- Turning base of a robot's camera head; 50 a year.
- Datum: pan axis, and the top of a 33 mm hub flange (height 0). Front is -y.
- Hub: 18 mm bore for leads; three M3 screws rise on a 12 mm radius, reaching 6.5 mm.
- Deck below: flat at -0.5 mm, with a 39.5 mm hole round the hub. Two 6 mm stop pins on a 42 mm radius rise to 3.5 mm, placed to stop a 6 mm pin that starts at the rear after 138° each way.
- Head's yoke: foot 40 x 26 mm at height 9, y = 10 to 36, held from below by M3 screws at (±14, 15). Leads enter its foot near the front.
- Head: underside at 12 mm, but 10.8 mm under the rim of its face, from 36 mm ahead of the axis. Its tail sweeps a 25 mm radius about an axis at y = 26, height 35.5. About the same axis its face dips by up to 1°, to a lower stop on this part.
- Loads: 60 N down at y = 15; 0.95 N m against the stops.
- Crumbs and hair must stay out.

Pocket, hollow and slanting lead way lie in one visible piece, so I print it in resin and paint it black.

It is a 108 mm disc, 3 mm thick, with a rim that reaches down to within 0.5 mm of the deck against crumbs. Hair is finer than that gap and would still get under, so a soft felt strip 3 mm thick is glued inside the rim, 1 mm clear of the stop pins. It is 7.5 mm high where the disc's underside lies 7 mm above the deck, so that it stays pressed on the deck. A boss in the middle drops 1.5 mm over the hub's flange and centres on it. The 60 N falls 15 mm from the axis, inside the flange's 16.5 mm radius, so it presses on the hub and does not pry at the screws. Those go into bonded brass inserts.

A 70 mm neck rises to 11 mm, 1 mm under the head. It has a 2 mm deep pocket for the yoke and a 25.9 mm radius hollow for the tail, which leaves 3.1 mm of plate.

The neck has no step round its foot. When the face dips 1°, its rim sinks 1.1 mm to height 9.7, and would strike a step only 0.6 mm high, which stands at 10.1. Without one the rim clears the disc by 0.2 mm, and the head stops on the neck.

The boss is 38 mm across where it enters the deck's 39.5 mm hole, and 42 mm above height 1, because the lead way runs near its rear. At 38 mm all the way up, the wall there would be 0.7 mm in the middle and break open at both corners, just under the disc; 42 mm leaves 1.6 mm.

The stop pin is 6 mm thick and 6 mm long. 0.95 N m at 42 mm is 23 N, at most 7 MPa at its root.

The part in OpenSCAD (millimetres):

```openscad
// Turntable. The pan axis is z, but z counts from the floor under the robot: the top of the hub's flange, height 0 in the brief, is at z = 214.5.

$fn = 96;
FINE = 240;  // facets of the large radii
eps = 0.01;

FAR = 130;  // past every face of the body
SIDES = [1, -1];
INSERT_M3 = [4.6, 5, 7.5];  // bonded brass insert: diameter, length, and the depth that a screw may reach
CLEAR_M3 = 3.4;
DECK_Z = 206;
PAD_Z = DECK_Z + 8;
TABLE_D = 108;
TABLE_Z = PAD_Z + 0.5;
TABLE_TOP = 224;
TABLE_UNDER = 221;
NECK_D = 70;
NECK_TOP = 225.5;
PAN_BEARING = [30, 42, 7];  // ball bearing 6806
PAN_BEARING_Z = 205;
PAN_FLANGE = [33, 2.5];
PAN_SCREW_R = 12;
PAN_STOP_R = 42;
PAN_STOP_D = 6;
TILT_Y = 26;
TILT_Z = 250;
YOKE_X = 20;
YOKE_FRONT = 10;
YOKE_REAR = 36;
YOKE_Z = NECK_TOP - 2;
YOKE_SCREWS = [for (s = SIDES) [s * 14, 15]];

PAN_SCREWS = [for (a = [270, 30, 150]) PAN_SCREW_R * [cos(a), sin(a)]];

r = TABLE_D / 2;
hub_top = PAN_BEARING_Z + PAN_BEARING[2] + PAN_FLANGE[1];

// A box between two values on each axis.
module block(xs, ys, zs) {
    translate([xs[0], ys[0], zs[0]])
        cube([xs[1] - xs[0], ys[1] - ys[0], zs[1] - zs[0]]);
}

// Upright bosses, or holes.
module posts(d, spots, z0, z1) {
    for (p = spots)
        translate([p[0], p[1], z0])
            cylinder(d = d, h = z1 - z0);
}

// The holes for the inserts, each with a shoulder and room for the screw's tip.
module insert_seats() {
    posts(INSERT_M3[0] + 0.1, PAN_SCREWS, hub_top - eps, hub_top + INSERT_M3[1]);
    posts(3 + 0.4, PAN_SCREWS, hub_top - eps, hub_top + INSERT_M3[2]);
}

// The way for the leads, from under the hub up into the yoke's pocket.
module lead_way() {
    rotate([90, 0, 90])
        linear_extrude(12, center = true)
            polygon([
                [-5, hub_top - eps], [-5, hub_top + 3], [3, YOKE_Z],
                [YOKE_FRONT, YOKE_Z], [YOKE_FRONT, YOKE_Z + eps],
                [YOKE_FRONT + 10, YOKE_Z + eps], [YOKE_FRONT + 10, YOKE_Z],
                [YOKE_FRONT + 7, YOKE_Z - 4], [13, hub_top], [13, hub_top - eps]
            ]);
}

difference() {
    union() {
        // The boss widens above the deck's hole, for the wall behind the lead way; a soft felt strip, 3 thick and 7.5 high, is glued inside the rim
        rotate_extrude($fn = FINE)
            polygon([
                [0, TABLE_TOP], [r - 0.7, TABLE_TOP], [r, TABLE_TOP - 0.7],
                [r, TABLE_Z + 1.4], [r - 0.4, TABLE_Z + 1],
                [r - 3, TABLE_Z + 1], [r - 3, TABLE_Z], [r - 5, TABLE_Z],
                [r - 5, TABLE_UNDER], [21, TABLE_UNDER], [21, hub_top + 1],
                [19, hub_top + 1], [19, hub_top - 1.5],
                [PAN_FLANGE[0] / 2 + 0.5, hub_top - 1.5],
                [PAN_FLANGE[0] / 2 + 0.1, hub_top - 1.1],
                [PAN_FLANGE[0] / 2 + 0.1, hub_top], [0, hub_top]
            ]);
        posts(NECK_D, [[0, 0]], TABLE_TOP - eps, NECK_TOP, $fn = FINE);  // no step at its foot, which the dipping face would strike
        // Stop pin
        posts(PAN_STOP_D, [[0, PAN_STOP_R]], TABLE_Z + 0.5, TABLE_UNDER + eps);
    }

    // The hollow that the head's tail swings through
    translate([0, TILT_Y, TILT_Z])
        rotate([0, 90, 0])
            cylinder(r = TILT_Z - TABLE_TOP - 0.1, h = 2 * FAR, center = true, $fn = FINE);

    // The yoke's pocket
    block([-YOKE_X - 0.1, YOKE_X + 0.1], [YOKE_FRONT - 0.1, YOKE_REAR + 0.1], [YOKE_Z, NECK_TOP + 1]);

    lead_way();
    insert_seats();
    posts(CLEAR_M3, YOKE_SCREWS, TABLE_UNDER - eps, YOKE_Z + eps);
    posts(6.2, YOKE_SCREWS, PAD_Z - 2, TABLE_UNDER);
}
```
